Needed: the inner end of a folding drone arm, which holds the arm's tube, turns on a hinge pin and houses the lock. Datum: the pin's axis, x outward, y along the pin, z up.
- Two flanged bushes, 8 mm outside and 8 mm long with 1 mm flanges, fit between ears 22 mm apart.
- Raised, it bears on the body's two cheeks at x = -4, y from 11 to 19 each side, up to z = 36.
- Folded 90° down, a fixed heel meets its underside at z = -6.5.
- Tube: 22 mm, starting at x = 6 on z = 15, with a 3 mm pin on top at x = 16. It must come out again.
- Lock bolt at x = -10: 6 mm, 11 mm long, tip at z = 24, lift 5.5 mm; 3 mm stem to a knob; spring 5.5 mm wide, 13 mm long fitted. The body's catch ends at z = 29, and a plate's edge lies at x = -16.
- Cables need a 14 mm bush.
- Thrust: 54 N upward at x = 418.

Thrust gives 22.6 N m, and it should never reach the lock bolt. So a flange 10 mm thick spreads into two wings that press on the cheeks from z = 12 to 36. At their middle that is about 940 N, with the same pull on the pin. Round the bushes the knuckle keeps 2 mm of wall over 19.8 mm, so it sees about 12 MPa.

I mill it from 6061-T6, since bores, stop faces and tube seat must agree. The hood reaches back to x = -15, 1 mm short of the plate. It guides the bolt in a bore 13 mm long and gives the spring a roof at z = 48.

The tube sits 32 mm deep in a 27 mm sleeve. A 1 mm slit and an M3 screw through the lug below clamp it. A cross slit at x = 23 frees the jaws, because the solid flange would otherwise hold them open. A notch parts the lug from the stop face.

The part in CadQuery (millimetres):

```python
"""Arm socket."""

import math
import cadquery as cq

CLEAR = {2.5: 2.9, 3: 3.4, 4: 4.5, 5: 5.5}
LEAD_IN = 0.5
ARM_Z = 498
PLATE_T = 2
BELLY_Z = 482
BAY_H = 35
FLOOR_Z = BELLY_Z + PLATE_T
ROOF_Z = FLOOR_Z + BAY_H
PIVOT_DROP = 15
PIVOT_Z = ARM_Z - PIVOT_DROP
BLOCK_FACE = -4
BLOCK_W = 38
BLOCK_TOP = ROOF_Z - PIVOT_Z
HEEL_FACE = -6.5
SIDE_R, END_R = 3.5, 5.5  # inside corners that the cutters leave
KNUCKLE_R, KNUCKLE_W = 6, 19.8
BUSH_D = 8
SHOULDER_X, SHOULDER_LOW = 6, 12
SLEEVE_D, SLEEVE_END, TUBE_START = 27, 38, 6
LUG_W, LUG_START, STOP_END = 10, 24, 15.5
PINCH_AT, PINCH_SEAT = (31, -2.5), 6
SLIT_W, SLIT_SAW = 1, 50
SLIT_AT = (40, -14)  # where the saw's centre stops
CROSS_SLIT = (23, 11.5)  # place and reach of the slit that frees the clamp's jaws
LOOM_WAY = 14
HOOD_BACK, HOOD_LOW, HOOD_TOP = -15, 29.5, 51
LATCH_X = -10
LATCH_D = 6
LATCH_ROOF = 48
LATCH_GUIDE = 13
LATCH_BORE = 5.8
LATCH_STEM_WAY = 3.2
TUBE_D = 22
SEAT_PLAY = 0.1
CLOCK_IN, CLOCK_PIN = 10, (3, 6)  # a spring pin near each end keeps the rotor upright


def polar(r, angle):
    return (r * math.cos(math.radians(angle)), r * math.sin(math.radians(angle)))


def rod(plane, at, d, length):
    return cq.Workplane(plane, origin=at).circle(d / 2).extrude(length)


def slab(x0, x1, y0, y1, z0, z1):
    return cq.Workplane("XY").box(x1 - x0, y1 - y0, z1 - z0, centered=False).translate((x0, y0, z0))


def lead_in(d, at, inward, size=LEAD_IN):
    return cq.Workplane(obj=cq.Solid.makeCone(d / 2 + size, d / 2, size, cq.Vector(*at), cq.Vector(*inward)))


def socket_flange():
    """Its wings bear on the block's cheeks and carry the lift."""
    return (
        slab(BLOCK_FACE, SHOULDER_X, -KNUCKLE_W / 2, KNUCKLE_W / 2, 0, HOOD_TOP)
        .union(slab(BLOCK_FACE, SHOULDER_X, -BLOCK_W / 2, BLOCK_W / 2, SHOULDER_LOW, BLOCK_TOP))
        .edges("|X")
        .filter(lambda e: abs(e.Center().y) < KNUCKLE_W / 2 + 1 and 1 < e.Center().z < HOOD_TOP - 1)
        .fillet(END_R)
        .edges("|X and (<Y or >Y)")
        .fillet(2)
        .edges("|X and >Z")
        .chamfer(3)
    )


def socket_hood():
    return (
        slab(HOOD_BACK, BLOCK_FACE, -KNUCKLE_W / 2, KNUCKLE_W / 2, HOOD_LOW, HOOD_TOP)
        .edges("|X and >Z")
        .chamfer(3)
    )


def socket_barrel():
    return (
        rod("YZ", (SHOULDER_X, 0, PIVOT_DROP), SLEEVE_D, SLEEVE_END - SHOULDER_X)
        .union(slab(SHOULDER_X, SLEEVE_END, -LUG_W / 2, LUG_W / 2, HEEL_FACE, PIVOT_DROP))
        .edges("|X")
        .filter(lambda e: abs(e.Center().y) < LUG_W / 2 + 1 and 1 < e.Center().z < 4)
        .fillet(END_R)
    )


def socket_knuckle():
    """The round end of the flange, which runs out into the stop face."""
    return (
        cq.Workplane("XZ")
        .moveTo(BLOCK_FACE, SHOULDER_LOW)
        .lineTo(BLOCK_FACE, math.sqrt(KNUCKLE_R**2 - BLOCK_FACE**2))
        .threePointArc((-KNUCKLE_R, 0), polar(KNUCKLE_R, -94.165))
        .lineTo(SHOULDER_X, HEEL_FACE)
        .lineTo(SHOULDER_X, SHOULDER_LOW)
        .close()
        .extrude(KNUCKLE_W / 2, both=True)
        .edges(cq.selectors.NearestToPointSelector((BLOCK_FACE, 0, KNUCKLE_R - 1)))
        .fillet(SIDE_R)
    )


NOTCH = (STOP_END, LUG_START, HEEL_FACE - 5, PIVOT_DROP - SLEEVE_D / 2 - 0.3)  # between the stop and the pinch lug


def pinch(body, at, width):
    """An M3 screw across a slit lug: spot face and clearance on -y, thread on +y."""
    x, z = at
    return (
        body.cut(rod("XZ", (x, 0, z), 3, -width))
        .cut(rod("XZ", (x, 0, z), CLEAR[3], width))
        .cut(rod("XZ", (x, -width / 2, z), PINCH_SEAT, 1.5 * width))
    )


socket = socket_flange().union(socket_hood()).union(socket_barrel()).union(socket_knuckle())

notch = slab(NOTCH[0], NOTCH[1], -BLOCK_W / 2, BLOCK_W / 2, NOTCH[2], NOTCH[3]).edges("|Y").fillet(SIDE_R)
socket = socket.cut(notch)
socket = socket.cut(cq.Workplane("XZ").circle(BUSH_D / 2).extrude(BLOCK_W / 2, both=True))  # H7

socket = (
    socket.cut(rod("YZ", (TUBE_START, 0, PIVOT_DROP), TUBE_D + SEAT_PLAY, SLEEVE_END - TUBE_START))
    .cut(rod("YZ", (BLOCK_FACE, 0, PIVOT_DROP), LOOM_WAY, SLEEVE_END - BLOCK_FACE))
    .cut(lead_in(TUBE_D + SEAT_PLAY, (SLEEVE_END, 0, PIVOT_DROP), (-1, 0, 0)))
    .cut(lead_in(BUSH_D, (0, KNUCKLE_W / 2, 0), (0, -1, 0)))
    .cut(lead_in(BUSH_D, (0, -KNUCKLE_W / 2, 0), (0, 1, 0)))
)
socket = pinch(socket, PINCH_AT, LUG_W)

slit = (
    cq.Workplane("XZ")
    .center(SLIT_AT[0] + SLIT_SAW / 2, SLIT_AT[1])
    .slot2D(2 * SLIT_SAW, SLIT_SAW)
    .extrude(SLIT_W / 2, both=True)
)
socket = socket.cut(slit).cut(
    slab(CROSS_SLIT[0] - SLIT_W / 2, CROSS_SLIT[0] + SLIT_W / 2, -SLEEVE_D, SLEEVE_D, HEEL_FACE, CROSS_SLIT[1])
)

socket = (
    socket.cut(rod("XY", (TUBE_START + CLOCK_IN, 0, PIVOT_DROP), CLOCK_PIN[0], SLEEVE_D))
    .cut(rod("XY", (LATCH_X, 0, HOOD_LOW), LATCH_D, LATCH_GUIDE))  # H7
    .cut(rod("XY", (LATCH_X, 0, HOOD_LOW), LATCH_BORE, LATCH_ROOF - HOOD_LOW))
    .cut(rod("XY", (LATCH_X, 0, HOOD_LOW), LATCH_STEM_WAY, HOOD_TOP - HOOD_LOW))
)

result = socket
```
